A wheel of a small robot car sits on this shaft, which a gear train turns. Datum: gearbox middle on the shaft axis, z toward the car's centre.

1. Gearbox faces are at z = ±9.3. The bores are 5.62 mm, from z = -9.3 to -7.8 and from 4.6 to 9.3, with thrust faces at their inner ends.
2. The wheel needs the TT end: 5.4 mm, flats 3.5 mm apart and 7 mm long, reaching 10 mm outside. The other end should match, to take the push when the wheel goes on.
3. A 13-tooth pinion drives it from 11.25 mm away: module 0.5, 20°, shift +0.25, z = -7.7 to -4.8. The reduction is 32:13.
4. A loose gear turns on the shaft from z = -4.8 to 4.5; its bore will follow the shaft.
5. Loads: 0.1 N m; 4 N at 17.9 mm outside the gearbox; 3 N sideways at 32 mm radius.

Greased, indoors, 120,000 a year.

Shaft and gear are one acetal moulding, so no joint between them has to carry the 0.1 N m. Acetal also runs well in plain greased bores.

The gear has 32 teeth with a shift of -0.25, which balances the pinion's and keeps the 11.25 mm centres. It is 2.5 mm wide. Stall puts 0.1 / 0.008 = 12.5 N on a tooth, about 30 MPa at its root.

A 1.8 mm core from each end keeps the wall near 1.8 mm, or 0.9 mm behind the flats, and avoids sink marks; 2 mm in the middle stays solid. At the gearbox face the wheel gives 4 x 17.9 + 3 x 32 = 168 N mm, or 168 / 15.3 = 11 MPa. The flats would see 168 / 9.2 = 18 MPa at most.

Only the outboard wheel seat is parallel. The rest tapers by about half a degree so that it leaves the mould. A 6.6 mm collar carries the loose gear's end face, and a shallow ring outside it gives room for that gear's gate stub.

The model, in CadQuery:

```python
"""Output shaft."""

from math import acos, cos, degrees, pi, radians, sin, tan
import cadquery as cq

MODULE, PRESSURE_ANGLE, BACKLASH = 0.5, 20, 0.08
OUTPUT_WHEEL = (32, -0.25, 1, 1.25)
STACK_Z0 = -7.7
END_PLAY = 0.1
OUTPUT_TOP = -5.2
SECOND_STEP = -4.8
COLLAR_D = 6.6
GATE_WELL_W, GATE_WELL_DEPTH = 2, 0.4  # a ring outside the collar, where the loose gear's gate stub runs free
GATE_WELL_R = (COLLAR_D + GATE_WELL_W) / 2
SHAFT_D, SHAFT_FLATS = 5.4, 3.5  # TT gearmotor shaft
SHAFT_OUT, FLAT_L, SHAFT_CORE_D, SHAFT_CHAMFER = 10, 7, 1.8, 0.3
SHAFT_DRAFT = 0.5
BOX_W = 18.6
DRAFT = 0.6


def polar(r, angle):
    return r * cos(radians(angle)), r * sin(radians(angle))


def half_tooth(gear, r):
    """Half the angle, in degrees, that an involute tooth takes up at radius r."""
    teeth, shift = gear[:2]
    alpha = radians(PRESSURE_ANGLE)
    base = MODULE * teeth / 2 * cos(alpha)
    thick = MODULE * (pi / 2 + 2 * shift * tan(alpha)) - BACKLASH / 2
    at = acos(min(base / r, 1))
    return degrees(thick / (MODULE * teeth) + tan(alpha) - alpha - tan(at) + at)


def tip_radius(gear):
    return MODULE * (gear[0] / 2 + gear[1] + gear[2])


def spur(gear, z):
    """Outline of a spur gear at height z; its first tooth points along +X."""
    teeth, shift, _, dedendum = gear
    root, tip = MODULE * (teeth / 2 + shift - dedendum), tip_radius(gear)
    start = max(root, MODULE * teeth / 2 * cos(radians(PRESSURE_ANGLE)))
    middle = (start + tip) / 2
    foot, waist, crest = [half_tooth(gear, r) for r in (start, middle, tip)]
    pitch = 360 / teeth
    outline = cq.Workplane("XY", origin=(0, 0, z)).moveTo(*polar(root, -foot))
    for k in range(teeth):
        at = k * pitch
        if start > root:
            outline = outline.lineTo(*polar(start, at - foot))
        outline = (
            outline.threePointArc(polar(middle, at - waist), polar(tip, at - crest))
            .lineTo(*polar(tip, at + crest))
            .threePointArc(polar(middle, at + waist), polar(start, at + foot))
        )
        if start > root:
            outline = outline.lineTo(*polar(root, at + foot))
        if k < teeth - 1:
            outline = outline.lineTo(*polar(root, at + pitch - foot))
    return outline.close()


def shaft_r(z):
    """Radius of the output shaft's drafted inboard length; it has its nominal size at the gearbox face, z = 9.3."""
    return SHAFT_D / 2 + (BOX_W / 2 - z) * tan(radians(SHAFT_DRAFT))


def gate_well(face_z):
    """Section of a shallow ring in a gear's upper face."""
    top = GATE_WELL_W / 2
    bottom = top - GATE_WELL_DEPTH / tan(radians(60))
    return cq.Workplane("XZ").polyline([
        (GATE_WELL_R - top, face_z), (GATE_WELL_R - bottom, face_z - GATE_WELL_DEPTH),
        (GATE_WELL_R + bottom, face_z - GATE_WELL_DEPTH), (GATE_WELL_R + top, face_z),
    ]).close()


end, r, core, flat, edge = BOX_W / 2 + SHAFT_OUT, SHAFT_D / 2, SHAFT_CORE_D / 2, SHAFT_FLATS / 2, SHAFT_CHAMFER
shoulder, lean = end - FLAT_L, tan(radians(DRAFT))

# cored from both ends; only the wheel's seat is parallel
shaft = (
    cq.Workplane("XZ")
    .polyline([
        (0, -1), (core - 0.2, -1), (core, -end), (r - edge, -end), (r, edge - end), (r, -shoulder),
        (r + (shoulder + STACK_Z0) * lean, STACK_Z0), (shaft_r(OUTPUT_TOP), OUTPUT_TOP), (shaft_r(end - edge), end - edge),
        (shaft_r(end) - edge, end), (core, end), (core - 0.2, 1), (0, 1),
    ])
    .close()
    .revolve(360, (0, 0, 0), (0, 1, 0))
)
flats = (
    cq.Workplane("YZ")
    .polyline([(flat, edge - end), (flat - edge / 2, -end), (SHAFT_D, -end), (SHAFT_D, -shoulder), (flat, -shoulder)])
    .close()
    .polyline([(flat + FLAT_L * lean, shoulder), (SHAFT_D, shoulder), (SHAFT_D, end), (flat, end)])
    .close()
    .extrude(SHAFT_D, both=True)
)
wheel = spur(OUTPUT_WHEEL, STACK_Z0).circle(r - 0.5).extrude(OUTPUT_TOP - STACK_Z0)
collar = (
    cq.Workplane("XY", origin=(0, 0, OUTPUT_TOP))
    .circle(COLLAR_D / 2)
    .circle(r - 0.5)
    .extrude(SECOND_STEP - END_PLAY - OUTPUT_TOP)
)

result = (
    shaft.cut(flats)
    .cut(flats.mirror("XZ"))
    .union(wheel)
    .union(collar)
    .cut(gate_well(OUTPUT_TOP).revolve(360, (0, 0, 0), (0, 1, 0)))
)
```
